- Top of a drone motor's rotor: joins shaft, magnet ring and propeller. 600 a year.
- Datum: the top of the upper bearing's inner ring, heights upward.
- Shaft: 6 mm, with a 6.03 mm press seat. Its 7 mm head has its underside at 5.5 and its top at 6.8; a 4 mm pilot for the propeller goes on above.
- The inner ring is 8.9 mm across; the bell must touch only that ring.
- Magnet ring: bore 64.6, outside 67, top at 4.5. It runs 0.3 mm from the stator.
- Windings reach up to 1.5, between 38 and 56 mm in diameter.
- Propeller: flat clamp on the 4 mm pilot, two M3 screws 12 mm apart.
- 5,000 rpm, 49 N of lift, 1.3 N m at peak.
- Rain gets in and must get out; the windings need air.

With 0.3 mm between magnets and stator, what matters is that the bore and the magnet ring's seat run true to each other. I turn both in one set-up: bore 6 mm H7, spigot 64.55 mm h7, within 0.05 mm of position. 7075 keeps threads and press seat strong at low mass.

An 8.4 mm boss stands on the inner ring and clears the outer one. The web starts 0.8 mm above the windings and is 3.2 mm thick. Six 16 mm windows, milled on a 42 mm circle, let air and rain through, and leave spokes 5 mm wide; the water runs out below, at the magnet ring's open end. Peak torque puts only 1.3 N m / 21 mm / 6 = 10 N on each.

Lift does not pass the spokes. The propeller pulls on the 22 mm hub, and the hub on the shaft's head, which lies in a 7.4 mm recess just under the propeller's face. The two M3 threads run through 6 mm of hub. It is anodised black with the bore plugged, as a layer of 10 µm would narrow the bore by about 10 µm, and H7 allows it only 12.

The model, in FreeCAD:

```python
"""Motor bell; z = 0 lies under the motor, 16 mm below the top of the upper bearing's inner ring."""

import math

import FreeCAD as App
import Part
from FreeCAD import Vector

M3 = 3
MOTOR_D = 67
MOTOR_H = 23
STEM_H = 16
BEARING_BORE = 6
STATOR_D = 60
AIR_GAP = 0.3
MAGNET_T = 2
YOKE_BORE = STATOR_D + 2 * (AIR_GAP + MAGNET_T)
BELL_WEB, BELL_RIM, BELL_TOP, BELL_HUB_D, BELL_HUB, BOSS_D = 18.3, 20.5, 21.5, 22, 17, 8.4
BELL_VENTS, BELL_VENT_D, BELL_VENT_R = 6, 16, 21
SHAFT_HEAD_ROOM = 7.4
SHAFT_HEAD_H = 1.5
PROP_PITCH = 12
PIN_PLAY = 0.05


def turned(*profile):
    """A solid of revolution about Z, from its corners (diameter, z)."""
    points = [Vector(d / 2, 0, z) for d, z in profile]
    face = Part.Face(Part.makePolygon(points + points[:1]))
    return face.revolve(Vector(0, 0, 0), Vector(0, 0, 1), 360)


def holes(diameter, radius, count, start=0):
    """Drills through the whole height of the bell, evenly spaced on a circle about Z."""
    angles = [math.radians(start + i * 360 / count) for i in range(count)]
    return [
        Part.makeCylinder(
            diameter / 2, MOTOR_H - STEM_H + 2,
            Vector(radius * math.cos(a), radius * math.sin(a), STEM_H - 1))
        for a in angles
    ]


spigot, bore = YOKE_BORE - PIN_PLAY, BEARING_BORE
bell = turned(
    (bore, STEM_H), (BOSS_D, STEM_H), (BOSS_D, BELL_HUB), (BELL_HUB_D, BELL_HUB), (BELL_HUB_D, BELL_WEB), (spigot - 0.6, BELL_WEB),
    (spigot, BELL_WEB + 0.3), (spigot, BELL_RIM), (MOTOR_D, BELL_RIM), (MOTOR_D, BELL_TOP - 0.4), (MOTOR_D - 0.8, BELL_TOP),
    (BELL_HUB_D + 3, BELL_TOP), (BELL_HUB_D, MOTOR_H), (SHAFT_HEAD_ROOM, MOTOR_H), (SHAFT_HEAD_ROOM, MOTOR_H - SHAFT_HEAD_H),
    (bore + 0.6, MOTOR_H - SHAFT_HEAD_H), (bore, MOTOR_H - SHAFT_HEAD_H - 0.3))
bell = bell.cut(holes(BELL_VENT_D, BELL_VENT_R, BELL_VENTS, 30))
bell = bell.cut(holes(M3, PROP_PITCH / 2, 2))

result = bell
Part.show(result)
```
